A cabinet door's window pane is bonded to the inside of the door skin, and this piece backs it up along its top or bottom edge, so that the pane (24 N) cannot fall inward if the bond fails. Two M5 studs stand on the skin 250 apart, each with a flange 6.5 across and 0.8 high at its root; their nuts have flanges 11.8 across. From the studs' line, the pane's edge is 19 away and the window opening's edge 34. The pane's inner face is 6 above the skin. A foam strip, 12 wide and 4.5 thick, lies on the pane between 21 and 33 from the studs' line and should be squeezed to 3. Each of four doors has two, 3,200 a year in all.

The foam's squeezed height sets the shape: the gripping face must stand 6 + 3 = 9 mm above the skin, while the foot lies flat on it. A strip of 1.2 mm S235 with a 45 degree joggle gives both levels from two bends. It is laser cut, folded and powder coated.

The strip is 340 long, 45 beyond each stud. Its tongue reaches 33 from the studs' line. That covers the whole foam strip and stops 1 mm short of the window opening, so it does not show through the glass from straight ahead.

The holes are 7.2, so the foot slips over the studs' 6.5 mm root flanges and sits on the skin. The nuts' 11.8 mm flanges still bear all round. Tightening them seats the foot on the skin, so the foam's squeeze comes from the joggle's height and not from the fitter's torque.

The model, in FreeCAD:

```python
"""Retainer. A strip joggled at 45 degrees, with its studs on y = 0."""

import math

import FreeCAD as App
import Part
from FreeCAD import Vector

T = 1.2
STUD_HOLE = 7.2
WINDOW_H = 600
PANE_T = 4
PANE_LAP = 15
TAPE_T = 2
CUSHION_GAP = 3
RETAINER_L, STUD_PITCH, STUD_Y = 340, 250, WINDOW_H / 2 + 34

edge, rise = WINDOW_H / 2 + PANE_LAP + 1 - STUD_Y, TAPE_T + PANE_T + CUSHION_GAP
miter = T / 2 * math.tan(math.radians(45 / 2))

# Corners of the section (y, z), along the underside and back along the top
under = [(edge + rise - miter, 0), (edge - miter, rise)]
top = [(edge + miter, rise + T), (edge + rise + miter, T)]
section = [(10, 0), *under, (edge - PANE_LAP, rise), (edge - PANE_LAP, rise + T), *top, (10, T)]


def bend_edges(shape, a, b):
    """The two long edges of the shape at these section corners."""
    return [
        min(shape.Edges, key=lambda e: e.CenterOfMass.distanceToPoint(Vector(0, *corner)))
        for corner in (a, b)
    ]


points = [Vector(-RETAINER_L / 2, y, z) for y, z in section]
strip = Part.Face(Part.makePolygon(points + points[:1])).extrude(Vector(RETAINER_L, 0, 0))
strip = strip.makeFillet(2 * T, bend_edges(strip, under[0], top[0]))
strip = strip.makeFillet(T, bend_edges(strip, under[1], top[1]))

holes = [
    Part.makeCylinder(STUD_HOLE / 2, T, Vector(x, 0, 0))
    for x in (-STUD_PITCH / 2, STUD_PITCH / 2)
]
result = strip.cut(holes)
Part.show(result)
```
